- The visible top layer of a small keypad on a laboratory chiller. It hides what lies around the display and lamps, and lets a finger feel where the keys are.
- Datum: the middle of the keypad, x to the user's left, y up.
- It lies in a panel recess of 97.5 × 39.5 mm, 0.5 deep, with 5.2 corner radii, and should end flush with the panel.
- Beneath it, bonded over its whole area, is a closed clear polyurethane film of 0.25 mm that does the sealing. This film must stretch over each key.
- Keys: 9 mm across, 0.3 mm travel, at y -11 and x 37.5, 22, 6.5 and -39.5.
- Lamps: 3 mm, at x 0 and y 11, 5 and -1.
- Display: characters 14.2 mm high, centred at y 5, between x 5 and 44. Their housings are 19 mm high; the upper and lower edges should not show.
- Wiped with a damp cloth.
- 2,000 a year.

The film below already seals the keypad, so this layer can have open holes. It needs them: a closed sheet of stiff polyester would not stretch over the keys as the polyurethane does. The 10 mm key holes leave the film free above each 9 mm key, and their rims guide the finger.

The material is opaque PET, 0.25 mm thick. With the 0.25 mm film it fills the 0.5 mm recess, so no edge stands up to catch a cloth. The outline is 97 × 39 mm with 5 mm corners, which leaves 0.25 mm all round for placing it.

The display window is 41 × 16 mm. It shows the 14.2 mm characters with 0.9 mm to spare above and below, and hides the rest of their 19 mm housings. The lamp holes are 3 mm, like the lamps.

A steel-rule die cuts outline and holes in one stroke. The narrowest webs, between lamps, window and keys, are 3 mm, which such a die can cut cleanly.

The model, in OpenSCAD:

```openscad
// Overlay. Laminated to the membrane: it masks the lights and rims the keys for the finger.

$fn = 96;

KEYPAD = [-40.5, 330.5];
KEYPAD_SIZE = [97, 39];
FILM = 0.25;
WINDOW = [-15.5, 335.5];
WINDOW_SIZE = [41, 16];
LAMPS = [for (i = [-1:1]) [-40.5, WINDOW[1] - i * 6]];
KEYS = [for (y = [-3, -18.5, -34, -80]) [y, 319.5]];
KEY_D = 10;
CORNER_R = 5;

// Round holes at the given points.
module holes(d, points) {
    for (p = points)
        translate(p) circle(d = d);
}

module overlay() {
    linear_extrude(FILM)
        difference() {
            offset(r = CORNER_R)
                square(KEYPAD_SIZE - 2 * [CORNER_R, CORNER_R], center = true);
            translate(-KEYPAD) {
                holes(KEY_D, KEYS);
                holes(3, LAMPS);
                translate(WINDOW) square(WINDOW_SIZE, center = true);
            }
        }
}

overlay();
```
